- Insulates the coils of a small mains motor from the steel of its stator. One goes into each of 16 slots before the coils.
- Slot: 40 mm long and 10.5 mm deep, widening outward from 5.6 to 9.8 mm, with corner radii of 0.6 mm at the narrow side and 2 mm at the wide one.
- The coils enter through a mouth 2 mm wide in the middle of the narrow side. The steel's edges there are as punched.
- A flat wedge, 4.6 mm wide and 0.5 mm thick, then slides in behind the mouth and must overlap the insulation.
- The coils turn across 3.5 mm beyond each end of the core.
- Up to about 174 V between coil and core. A thermal switch opens at 150 °C.
- Up to 34 mm² of copper must still fit in the slot's 78 mm².
- 1.6 million a year.

The slot sets the outline; thickness, length and lips are mine to choose. I cut the liner from 0.25 mm polyester film and fold it hot to the slot's shape, which suits 1.6 million a year.

- **Thickness:** at 174 V the film sees 0.7 kV/mm, while polyester stands tens of kV/mm. It takes about a tenth of the slot's area, so the copper still fits.
- **Length:** 46 mm, which stands 3 mm out of the core at each end. The wires bend away beyond the film, not over the steel's edge, and any leakage path is 3 mm longer. The ends stay 0.5 mm short of the end turns.
- **Cuffs:** the coils drag at the film as they are drawn in, and a plain sleeve that slipped 3 mm would end flush with the steel's edge. So at each end both long sides have a cuff, 7 mm wide and 2.7 mm long, folded back on the outside to stop against the core's end face. The liner can then slip only 0.3 mm either way, which leaves at least 2.7 mm of film outside the core and 0.2 mm to the end turns. This play also lets the cuffs clear a core up to 40.6 mm long. They keep to the flat of the sides, where the film folds on a straight line. The liner is pushed in from one end of the core: its sides give by 0.25 mm each to let the leading cuffs through, and these spring out at the far end.
- **Lips:** the film folds in behind the tooth tips and stops at the 2 mm mouth. The coils can be drawn in, and the 4.6 mm wedge overlaps each lip by 1.3 mm to shut the slot. The film leaves the mouth's punched edges bare, and they would scrape the wires' enamel, so the coils must be drawn in between smooth guide blades that cover both edges. Blades 0.5 mm thick leave 1 mm for the wires.

Polyester melts near 250 °C, so a short rise to 150 °C does no harm. Long running close to that would make it brittle, and needs a life test.

CAD program (CadQuery, mm):

```python
"""Slot liner. Folded film, open at the slot's mouth for the coils and cuffed at both ends."""

import cadquery as cq

CORE_L = 40
SLOT_MOUTH = 2
SLOT_SIDE = [(25, 2.8, 0.6), (35.5, 4.9, 2)]  # corners: from the axis, from the slot's middle, radius
LINER_T = 0.25
LINER_OVER = 3
CUFF_L, CUFF_X = 2.7, (26, 33)  # 0.3 short of the core; from the axis, on the flat of the slot's sides
LINER_L, WEDGE_R = CORE_L + 2 * LINER_OVER, SLOT_SIDE[0][0] + LINER_T

(inner_x, inner_y, inner_r), (outer_x, outer_y, outer_r) = SLOT_SIDE

liner = (
    cq.Workplane("XY")
    .polyline([(inner_x, -inner_y), (outer_x, -outer_y), (outer_x, outer_y), (inner_x, inner_y)])
    .close()
    .extrude(LINER_L)
    .edges("|Z and <X")
    .fillet(inner_r)
    .edges("|Z and >X")
    .fillet(outer_r)
    .faces("|Z")
    .shell(-LINER_T)
)

# Cuffs: film folded back outside both long sides, to stop against the core's end faces
slope = (outer_y - inner_y) / (outer_x - inner_x)
rise = LINER_T * (1 + slope**2) ** 0.5  # the film's thickness, measured along y
(x0, y0), (x1, y1) = [(x, inner_y + (x - inner_x) * slope) for x in CUFF_X]
for z in (0, LINER_L - CUFF_L):
    cuff = (
        cq.Workplane("XY", origin=(0, 0, z))
        .polyline([(x0, y0), (x1, y1), (x1, y1 + rise), (x0, y0 + rise)])
        .close()
        .extrude(CUFF_L)
    )
    liner = liner.union(cuff).union(cuff.mirror("XZ"))

mouth = cq.Workplane("XY").center(WEDGE_R, 0).rect(2, SLOT_MOUTH).extrude(LINER_L)

result = liner.cut(mouth)
```
